- It closes the foot of a strut's tube, holds the drive nut's two thrust bearings under 100 N of preload, and keeps their grease in.
- Datum: the lower bearing's lower face, z up the strut.
- Bearing: 8 × 14 × 4 mm, standing on this part.
- Tube foot: male M16 × 0.5 from z = 1.7 to 6; below it a plain 15.3 mm pilot that ends at z = 0.5.
- Drive nut: a rotating 7.98 mm sleeve on the axis, sealed by an 8 × 1 mm O-ring.
- Gear on the nut: top face at z = −1.15, with a recess 12.2 mm across down to z = −2.25. Its teeth push the nut sideways with about 50 N; this part steadies it.
- Room: 17.9 mm diameter, up to z = 5.3.
- Pull along the strut: 480 N at peak.
- Wet surroundings, one steam cycle. 3,600 a year.

Thread, bearing seat, seal gland and bore must run true to each other, so the part is turned from 303 bar and all four are cut in one chucking. The outside is knurled at 17.4 mm for setting by hand.

The lip under the bearing is 1 mm thick. It stays 0.5 mm short of the tube's end, so tightening loads the bearings and not the tube. About 3.3 mm of thread engages; 480 N over some 80 mm² of thread is 6 MPa.

There is too little height for the seal in the lip alone, so a nose 11.6 mm across reaches 1.1 mm down into the gear's recess and clears its floor by 0.15 mm. The gland is 9.64 mm across and 1.3 mm high, which squeezes the 1 mm cord by 17%. Below it the bore closes to 8.05 mm and carries the gear's side push: 50 N on 0.8 × 8 mm is 8 MPa.

The part in build123d (millimetres):

```python
"""Nut retainer. A knurled cap on the tube's foot. Set to 0.15 N m, it preloads the bearings with 100 N; locker holds and seals its thread, and so shuts
them in their grease. Its bore carries the gear's side load. Here z = 0 is the lip's underside, 1 mm below the brief's datum: the bearing stands at z = 1."""

from build123d import *

LEAD_IN = 0.3  # at the mouths of bores
GLAND_D = 9.64
GLAND_H = 1.3
RETAINER_NOSE_D, RETAINER_NOSE_H = 11.6, 1.1  # it holds the lower seal, and reaches into the gear's recess
FOOT_D = 16
FOOT_PITCH = 0.5
RETAINER_D = 17.4
RETAINER_L = 6
RETAINER_LIP = 1
RETAINER_BORE = 8.05


def outline(points, plane=Plane.XY):
    """A sketch through corners (u, v) or (u, v, radius)."""
    area = sum(a[0] * b[1] - a[1] * b[0] for a, b in zip(points, points[1:] + points[:1]))
    with BuildSketch(plane) as sketch:
        Polygon(*[p[:2] for p in (points if area > 0 else points[::-1])], align=None)
        for u, v, radius in (p for p in points if len(p) > 2):
            fillet(sketch.vertices().sort_by_distance((u, v, 0))[0], radius)
    return sketch.sketch


def turned(profile):
    """A body of revolution about z from corners (radius, z)."""
    with BuildPart() as body:
        revolve(outline(profile, Plane.XZ), Axis.Z)
    return body.part


def sleeve(d, bore, z0, z1, edge=0.2):
    """The profile of a plain round piece with its edges broken; a bore has its lead-in at z1."""
    r, b = d / 2, bore / 2
    inside = [(b + LEAD_IN, z1), (b, z1 - LEAD_IN), (b, z0)] if bore else [(0, z1), (0, z0)]
    return [(r - edge, z0), (r, z0 + edge), (r, z1 - edge), (r - edge, z1), *inside]


RETAINER_CORE, RETAINER_THREAD = FOOT_D - FOOT_PITCH, RETAINER_LIP + 2 * FOOT_PITCH
RETAINER_OUTSIDE = [(RETAINER_D / 2, 0), *sleeve(RETAINER_D, 0, 0, RETAINER_L)[2:4]]
RETAINER_INSIDE = [(RETAINER_CORE / 2, RETAINER_LIP), (GLAND_D / 2 + LEAD_IN, RETAINER_LIP), (GLAND_D / 2, RETAINER_LIP - LEAD_IN),
                   (GLAND_D / 2, RETAINER_LIP - GLAND_H), (RETAINER_BORE / 2, RETAINER_LIP - GLAND_H)]

nose = [(RETAINER_BORE / 2, -RETAINER_NOSE_H), (RETAINER_NOSE_D / 2, -RETAINER_NOSE_H), (RETAINER_NOSE_D / 2, 0)]

result = turned(RETAINER_OUTSIDE + [(FOOT_D / 2, RETAINER_L), (FOOT_D / 2, RETAINER_THREAD), (RETAINER_CORE / 2, RETAINER_THREAD)] + RETAINER_INSIDE + nose)
```
